At the top of a router's ball screw, a pair of angular contact bearings, 42 mm outside, sits in an aluminium block and stands 0.6 mm proud of it. Something must clamp the pair's outer rings down against an upward thrust of up to 5.4 kN. A spacer 27 in diameter turns with the screw and passes through, 15 mm long, with a lock nut above it. The screw's axis has 30 mm of room to the plate behind and 30 to the slide in front; sideways the block reaches 68. The block can be tapped. One per machine, 40 a year, in a shop that cuts its own plate.

The clamp has to press on the rings and never on the block, so it is a flat plate that bridges the 0.6 mm step. Four M5 screws at 2 N m give about 2 kN each, 8 kN in all, which stays above the 5.4 kN of thrust.

That load sets the thickness. Across the bore only 56 - 35 = 21 mm of plate is left. Half the load, 4 kN, acts on a lever of about 16.7 mm, and at 10 mm thick the stress is 191 MPa. An 8 mm plate would reach 298 and yield, since S235 gives way at 235.

The 35 mm bore clears the spacer by 4 all round and leaves a 3.5 mm rim on the bearing. The plate is 56 x 76, with 2 mm to spare front and back. It is laser-cut and drilled. The screws must be tightened crosswise, as nothing else keeps the plate level.

CAD program (CadQuery, mm):

```python
"""Bearing cap."""

import cadquery as cq

CLEAR = {3: 3.2, 4: 4.5, 5: 5.5, 6: 6.6, 8: 9, 10: 11, 12: 13.5}
BEARING_CAP, BEARING_CAP_SCREWS = (56, 76, 10), [(x, y) for x in (-19, 19) for y in (-29, 29)]  # its screws are tightened crosswise to 2 N m

cap = (
    cq.Workplane("XY")
    .box(*BEARING_CAP, centered=(True, True, False))
    .edges("|Z")
    .fillet(6)
)
cap = (
    cap.faces(">Z")
    .workplane(origin=(0, 0, BEARING_CAP[2]))
    .hole(35)
    .faces(">Z")
    .workplane(origin=(0, 0, BEARING_CAP[2]))
    .pushPoints(BEARING_CAP_SCREWS)
    .hole(CLEAR[5])
)

result = cap
```
